This part holds and adjusts the spring that presses a drive wheel against a rail. Measure from the face of the sliding bar on which the spring stands.

The spring is 27.5 mm across outside, 17.9 inside, and must be held to 43 mm at its normal setting, where it pushes with 1010 N. If the bar moves 3 mm outward, your part must stop it; the spring then pushes with 1260 N. A fixed bridge lies between 18.9 and 31.6 mm from the datum, with an M33 x 1.5 thread through it for your part. A soft-tipped M5 screw in the bridge bears on your thread, with about 300 N at most.

Fitters set it from outside with a hexagon key, in wet coal dust, and back it right off to fit the robot. We need 120 a year, two per robot.

One turned cup does all three jobs: its floor holds the spring, its thread sets the force and its mouth stops the bar. I use 304 stainless because the thread must still turn after years of wet dust.

The bore is 28.5 mm, half a millimetre clear of the spring all round, and 40 mm deep. That puts the mouth 3 mm from the bar when the floor is at 43. The thread runs the full 46.9 mm length, so the bridge is always filled and the cup can be backed off.

The thin place is the wall: (33 − 28.5)/2 less 0.92 of thread leaves 1.3 mm. That is why the locking screw must be soft-tipped and only finger-tight.

A 10 mm hexagon is broached through the floor, inside the spring's inner diameter. A shallow 24 mm recess leads the key in.

CAD program (build123d, mm):

```python
"""Clamp cup. z counts outward from the middle of the rail's web; the sliding bar's face, from which the brief measures, is at z = BAR_FACE = 99.1."""

import math
from build123d import *

LEAD_IN = 0.5  # chamfer of bores, spigots and shaft ends


def ring_of(radius, count, z, start=45):
    return [(radius * math.cos(math.radians(a)), radius * math.sin(math.radians(a)), z) for a in (start + k * 360 / count for k in range(count))]


def outline(points, plane=Plane.XY):
    """A closed sketch through (u, v) or (u, v, corner radius)."""
    with BuildSketch(plane) as sketch:
        with BuildLine():
            Polyline(*[p[:2] for p in points], close=True)
        make_face()
        for u, v, radius in (p for p in points if len(p) > 2 and p[2] > 0):
            fillet(sketch.vertices().sort_by_distance((u, v, 0))[0], radius)
    return sketch.sketch


def prism(points, plane, start, end, mode=Mode.ADD):
    """Extrudes an outline on the plane from start to end along the plane's normal."""
    extrude(outline(points, plane.offset(start)), amount=end - start, dir=plane.z_dir, mode=mode)


def chamfered(points):
    """A half section (diameter, z) or (diameter, z, chamfer) as plain (radius, z) points."""
    flat, out = [Vector(p[0] / 2, p[1]) for p in points], []
    for k, p in enumerate(points):
        steps = [(flat[j] - flat[k]).normalized() * p[2] for j in (k - 1, (k + 1) % len(flat))] if len(p) > 2 else [Vector()]
        out += [((flat[k] + step).X, (flat[k] + step).Y) for step in steps]
    return out


def hollow(outside, inside):
    """Joins two half sections that both run upward."""
    return [*outside, *reversed(inside)]


def turned(points, mode=Mode.ADD):
    """Revolves a half section about Z."""
    revolve(outline(chamfered(points), Plane.XZ), Axis.Z, mode=mode)


def hexagon(across_flats, low, high, mode=Mode.ADD):
    prism([p[:2] for p in ring_of(across_flats / math.sqrt(3), 6, 0, 0)], Plane.XY, low, high, mode)


RAIL_WEB = 4.5
TYRE_D = 125
DRIVE_Y = (RAIL_WEB + TYRE_D) / 2
CARRIER_BACK = 28
CLAMP_TRAVEL = 3
BAR_T = 6.35
BAR_FACE = DRIVE_Y + CARRIER_BACK + BAR_T
SPRING_FITTED = 43
CUP_D = 33
CUP_BORE = 28.5
CUP_END = 149
CUP_RECESS = 24
CUP_RECESS_DEEP = 3
CUP_SOCKET = 10
CUP_MOUTH, CUP_FLOOR = BAR_FACE + CLAMP_TRAVEL, BAR_FACE + SPRING_FITTED
CUP_OUTSIDE = [(CUP_D, CUP_MOUTH, 1), (CUP_D, CUP_END, 1)]
CUP_INSIDE = [
    (CUP_BORE, CUP_MOUTH), (CUP_BORE, CUP_FLOOR), (CUP_SOCKET, CUP_FLOOR), (CUP_SOCKET, CUP_END - CUP_RECESS_DEEP), (CUP_RECESS, CUP_END - CUP_RECESS_DEEP),
    (CUP_RECESS, CUP_END, LEAD_IN),
]

with BuildPart() as cup:
    turned(hollow(CUP_OUTSIDE, CUP_INSIDE))
    hexagon(CUP_SOCKET + 0.1, CUP_FLOOR, CUP_END - CUP_RECESS_DEEP, Mode.SUBTRACT)

result = cup.part
```
